To peel the cover film off 8 mm component tape, a driven roller has to grip it and then slip without harm once the film is taut, at about 3 N. Rollers sit side by side at a pitch of 12 mm on a 14 mm steel shaft that turns at 30 rpm; above each, a steel spring arm 7 mm wide presses with about 4 N at 10.5 mm from the shaft's axis, covering 3.7 to 10.8 mm from the start of that roller's pitch. The film must not wander into the next lane. A machine holds 73 of them, which makes 10,950 a year.

Nearly 11,000 a year justify a mould, and the grip calls for something rubbery that survives slipping: thermoplastic polyurethane.

The barrel is 21 mm across, to meet the arm at 10.5 mm. A rim of 24 mm, 1.5 mm wide, at one end and the next roller's rim at the other keep the film in its lane. The arm starts about 2 mm beyond the rim and ends 1 mm before the barrel does, so it always presses on the plain part. The roller is 11.8 mm wide, which leaves 0.2 mm to its neighbour for moulding tolerance.

The bore is 13.7 mm at the rim, 0.3 less than the shaft. Pushed on, the roller stretches by at least 2% and holds by itself, with no key or screw. It has to pass on only 3 N x 10.5 mm = 32 N mm. The rim's outer face is the largest section, so the mould parts there and nothing hooks behind it. But soft polyurethane shrinks onto the core, and would cling to it in a bore with parallel walls. So the bore has half a degree of draft, from 13.7 mm at the rim to 13.5 mm at the far end, where the stretch rises to 4%. The barrel can stay straight, as it shrinks away from the mould.

The model, in CadQuery:

```python
"""Side film wheel."""

import cadquery as cq

WHEEL_D = 21
WHEEL_FLANGE = 24
WHEEL_GRIP = 0.3
WHEEL_DRAFT = 0.2  # the bore is narrower by this at its far end, half a degree a side, so that the roller comes off the mould's core
WHEEL_SEAT = 14
WHEEL_PITCH = {"Side film wheel": 12}


def turned(profile):
    """Revolves a profile of (diameter, z) about z."""
    return (
        cq.Workplane("XZ")
        .polyline([(d / 2, z) for d, z in profile])
        .close()
        .revolve(360, (0, 0), (0, 1))
    )


WHEEL_GAP, WHEEL_RIM = 0.2, 1.5


def film_wheel(pitch):
    """A polyurethane roller, pushed tight onto its shaft; the flange is at z = 0."""
    width, bore = pitch - WHEEL_GAP, WHEEL_SEAT - WHEEL_GRIP
    return turned([(bore, 0), (WHEEL_FLANGE, 0), (WHEEL_FLANGE, WHEEL_RIM), (WHEEL_D, WHEEL_RIM), (WHEEL_D, width), (bore - WHEEL_DRAFT, width)])


result = film_wheel(WHEEL_PITCH["Side film wheel"])
```
